A wrist motor at the elbow of a handling arm has to drive a wheel that lies beyond the end of its shaft. Your part bridges that gap. All lengths are from the motor's flange face.

The shaft is 24 mm in diameter, with a shoulder at 7 mm, its end at 55 mm and an M8 thread in the end. An 8 × 7 mm key lies from 15 to 51 mm and stands 3 mm proud. The wheel has 68 teeth of module 2, 20° pressure angle, between 69 and 87 mm, on an axis 96 mm away. On that same axis two other wheels, 140 mm across, turn at different speeds between 26 and 65 mm. The gear room ends at 91 mm, with a 50 mm wide pocket in line with the shaft, 13 mm deeper.

Torque is 24 N m at peak, speed up to 4000 rpm, both ways, in grease. We build 300 a year.

The other two wheels decide the shape. Their tips come within 26 mm of the motor axis, so a full-length gear would hit them. I use a slim hub, 44 mm across, which passes them with 4 mm to spare, and put the teeth only at its far end.

A 96 mm centre distance at module 2 gives 28 teeth. They run from 68 to 88 mm, 1 mm past the wheel on each side and 3 mm clear of the neighbouring wheel.

The teeth overhang the shaft, but the hub grips it over 48 mm. Peak torque makes 24/0.028 = 860 N at the teeth, and a 44 mm tube with a 24 mm bore hardly bends under that. A long M8 screw through the bore, with a washer on the end face, pulls the pinion against the shaft's shoulder.

It is 16MnCr5, turned, broached, hobbed, case-hardened and ground. The 51 mm root circle lies above the hub, so the hob runs out freely.

The model, in CadQuery:

```python
"""J4 pinion."""

import math
import cadquery as cq


def polar(r, angle):
    return r * math.cos(math.radians(angle)), r * math.sin(math.radians(angle))


def evenly(count, start=0):
    return [start + 360 * k / count for k in range(count)]


SHAFT = 24
KEY_W, KEY_H, KEY_SEAT = 8, 7, 4  # DIN 6885 A; seat: its depth in the shaft
BACKLASH = 0.1


def half_tooth(module, teeth, r, backlash=BACKLASH):
    """Half the angle that an involute tooth spans at radius r, in radians."""
    pitch, involute = module * teeth / 2, lambda a: math.tan(a) - a
    base = pitch * math.cos(math.radians(20))
    return (math.pi * module / 2 - backlash) / (2 * pitch) + involute(math.radians(20)) - involute(math.acos(min(base / r, 1)))


def tip_d(module, teeth):
    return module * (teeth + 2)


def cut_teeth(body, module, teeth, z0, z1):
    """Cuts the gaps; a tooth stands on +x."""
    root, tip = module * (teeth / 2 - 1.25), tip_d(module, teeth) / 2 + 0.2
    start = max(root + 0.3 * module, module * teeth / 2 * math.cos(math.radians(20)))
    edge = lambda r, hand: polar(r, hand * math.degrees(math.pi / teeth - half_tooth(module, teeth, r)))
    foot = lambda hand: (root, hand * (abs(edge(start, 1)[1]) - 0.2 * module))
    gap = (
        cq.Workplane("XY", origin=(0, 0, z0))
        .moveTo(*foot(-1))
        .lineTo(*edge(start, -1))
        .threePointArc(edge((start + tip) / 2, -1), edge(tip, -1))
        .lineTo(*edge(tip, 1))
        .threePointArc(edge((start + tip) / 2, 1), edge(start, 1))
        .lineTo(*foot(1))
        .close()
        .extrude(z1 - z0)
    )
    for a in evenly(teeth, 180 / teeth):
        body = body.cut(gap.rotate((0, 0, 0), (0, 0, 1), a))
    return body


MOTOR_X = 115
MODULE, PINION_TEETH = 2, 28
WHEEL_X, WHEEL_WIDE = 184, 18
PINION_START, PINION_END = 7, 88
HUB = 44
EDGE = 0.5

gear_z0 = WHEEL_X - MOTOR_X - 1
gear_z1 = gear_z0 + WHEEL_WIDE + 2
hub_r, tip_r, bore_r = HUB / 2, tip_d(MODULE, PINION_TEETH) / 2, SHAFT / 2

# (radius, z) corners, with both ends chamfered outside and inside
profile = [
    (hub_r - EDGE, PINION_START),
    (hub_r, PINION_START + EDGE),
    (hub_r, gear_z0),
    (tip_r, gear_z0),
    (tip_r, PINION_END - EDGE),
    (tip_r - EDGE, PINION_END),
    (bore_r + EDGE, PINION_END),
    (bore_r, PINION_END - EDGE),
    (bore_r, PINION_START + EDGE),
    (bore_r + EDGE, PINION_START),
]
piece = cq.Workplane("XZ").polyline(profile).close().revolve(360, (0, 0, 0), (0, 1, 0))

piece = cut_teeth(piece, MODULE, PINION_TEETH, gear_z0, gear_z1)

keyway_to = SHAFT / 2 - KEY_SEAT + KEY_H + 0.3
keyway = cq.Workplane("XY", origin=(0, 0, PINION_START)).box(
    keyway_to, KEY_W, PINION_END - PINION_START, centered=(False, True, False)
)

result = piece.cut(keyway)
```
